Operators fill this open holder with 200 silicon cells, 156 mm square and up to 0.2 mm thick, and set it on a conveyor. It rides on two 25 mm belts with centres 140 mm apart, between side plates 190 mm apart. At the end a round pad of 90 mm diameter comes up through its middle and lifts the stack, so that the top cell always waits 85 mm above the belts. The cells must stay square up to that height, and an air jet has to reach the top cell's edge. A full stack weighs 2.2 kg. The edges of the cells chip easily, and no dust or flaking coat may get on them. Each machine is delivered with two, so 200 are made a year.

Bare metal that neither rusts nor flakes is wanted next to the cells, so this is 1.5 mm 304 with a 2 mm plate of the same steel on its floor, laser-cut, folded, welded and passivated.

Four upright tabs, one in the middle of each side, guide the stack. Their inner faces are 158 mm apart, which gives a cell 1 mm of play each way. They are 70 mm wide, so the fragile corners touch no wall and the air jet gets in beside them. At 88 mm high they still guide the top cell at 85 mm.

The plate keeps the stack off the folds at the foot of the tabs. These have an inside radius of 1.5 mm, which leaves only 155 mm of flat floor between them, so on the bare floor the lowest cells would lie with their edges on the curves, where the weight of the stack can chip them. The plate is 154 mm square with the same 106 mm hole as the floor, and carries the stack 0.5 mm above the curves. Four short welds in the wall of the hole hold it, so that its upper face stays flat. After passivating, the holder is rinsed and dried hot, to clear the acid from between the sheets.

The floor is 188 mm square, so its corners steer the holder between the side plates with 1 mm each side. A 106 mm hole passes the lifting pad with 8 mm all round. Its edge stays 4.5 mm inside the belts, so the hole takes nothing from their support.

The model, in build123d:

```python
"""Cassette."""

from build123d import *

X, Y, Z = Vector(1, 0, 0), Vector(0, 1, 0), Vector(0, 0, 1)
CUT = Mode.SUBTRACT
CELL = 156
CELL_GAP = 2
PITCH = CELL + CELL_GAP
SKIN_T = 1.5
ROD_END_LENGTH = 22
SMALL_HALF = 95
CASSETTE, CASSETTE_H = 2 * SMALL_HALF - 2, 88
LIFTER_PAD = (90, ROD_END_LENGTH + 2)
REST, REST_T = CELL - 2, 2  # the plate under the stack: within the tabs' folds, and higher than their inside radius


def flange(at, out, up, width, height, t=SKIN_T, r=None, relieved=False, ears=0):
    """A square bend of inside radius r, or else t, with its leg. at: the middle of the sharp outside corner; the sheet runs out to it and folds up.
    ears: how far the leg reaches past each end of the bend."""
    outer = (r or t) + t
    if relieved:
        half = [(0, width / 2 + t), (-outer - t, width / 2 + t), (-outer - t, width / 2), (-outer, width / 2)]
        with BuildSketch(Plane(at, x_dir=out, z_dir=up)) as relief:
            Polygon(*half, *[(u, -v) for u, v in reversed(half)], align=None)
        extrude(relief.sketch, amount=t, dir=up, mode=CUT)
    square = Plane(at, x_dir=out, z_dir=out.cross(up))
    with BuildSketch(square) as section:
        with BuildLine():
            Polyline((0, outer), (0, height), (-t, height), (-t, outer))
            Line((-outer, t), (-outer, 0))
            for radius in (outer - t, outer):
                CenterArc((-outer, outer), radius, -90, 90)
        make_face()
    extrude(section.sketch, amount=width / 2, both=True)
    if ears:
        with BuildSketch(square) as leg:
            Polygon((0, outer), (0, height), (-t, height), (-t, outer), align=None)
        extrude(leg.sketch, amount=width / 2 + ears, both=True)


# Four tabs guide the stack; the lifter passes through its floor
with BuildPart() as piece:
    tab, reach = 70, PITCH / 2 + SKIN_T
    with BuildSketch():
        RectangleRounded(CASSETTE, CASSETTE, 10)
        Circle(LIFTER_PAD[0] / 2 + 8, mode=CUT)
        with PolarLocations(reach, 4):
            Rectangle(CASSETTE, tab + 2 * SKIN_T, align=(Align.MIN, Align.CENTER), mode=CUT)
    extrude(amount=SKIN_T)
    # Welded on in the wall of the hole; it keeps the lowest cells' edges off the folds
    with BuildSketch(Plane.XY.offset(SKIN_T)):
        Rectangle(REST, REST)
        Circle(LIFTER_PAD[0] / 2 + 8, mode=CUT)
    extrude(amount=REST_T)
    for out in (X, Y, -X, -Y):
        flange(out * reach, out, Z, tab, CASSETTE_H, relieved=True)

result = piece.part
```
